A drone's battery drops into the middle of its plastic hull, so the bending from the lift arms can't cross there. This part carries it from one side to the other under the battery. 240 are needed a year.

Sizes in mm, x across from the centre, z up from the ground:

- Each arm lifts 18.3 N at x = ±202. Its tube is held at z = 133 in a solid plastic block that reaches up to z = 146.
- The battery bay's wall needs the room up to x = ±40.3, above the hull's underside at z = 103. Where the part passes, the corner between the two is rounded by 2 mm.
- Under the hull, a circuit board's top lies at z = 89.
- Fore and aft, bosses under the hull leave 7.6 mm between them.
- The part is fixed into the plastic from below, for good. Air inside is damp at times.

Two uprights joined by a bar under the floor are the shortest way round the bay. A flat U cut by laser from 4 mm 7075 plate needs no bend or weld, and 4 mm leaves 1.8 mm to the bosses on each side. Anodising gives the adhesive a surface that it takes to.

The bar runs from z = 90 to 102.9, 1 mm clear of the board. With the weight hung at the centre it sees 18.3 x 202 / 111 mm³ = 33 MPa.

The uprights stand from x = 40.5 to 51 and reach z = 145, past the tube, for glue area. They narrow to 7.5 mm at the top. If all the moment entered at z = 133, where they are 8.4 mm wide, the stress would be 18.3 x 157.5 / 46.6 = 62 MPa. That leaves ample strength for hard landings. The inner corners have a 2 mm radius, because the load turns there.

The part in OpenSCAD (millimetres):

```openscad
// Cross frame.

$fn = 96;

BOND = 0.1;  // glue line of printed seats
HULL_Z = 103;
FRAME_T = 4;
FRAME_X = [40.5, 51];
FRAME_Z = [90, 145];
FRAME_R = 2;
FRAME_TAPER = 3;

// Across the aircraft, with y as the height: a bar under the bay, and an upright on each side of it.
module frame_outline() {
    inner = FRAME_X[0];
    outer = FRAME_X[1];
    low = FRAME_Z[0];
    under = HULL_Z - BOND;
    top = FRAME_Z[1];
    side = [
        [outer, low],
        [outer, HULL_Z],
        [outer - FRAME_TAPER, top],
        [inner, top],
        [inner, under]
    ];

    offset(r = FRAME_R) offset(delta = -FRAME_R)  // outer corners
        offset(r = -FRAME_R) offset(delta = FRAME_R)  // inner corners
            polygon(concat(
                side,
                [for (i = [len(side) - 1 : -1 : 0]) [-side[i][0], side[i][1]]]
            ));
}

linear_extrude(height = FRAME_T)
    frame_outline();
```
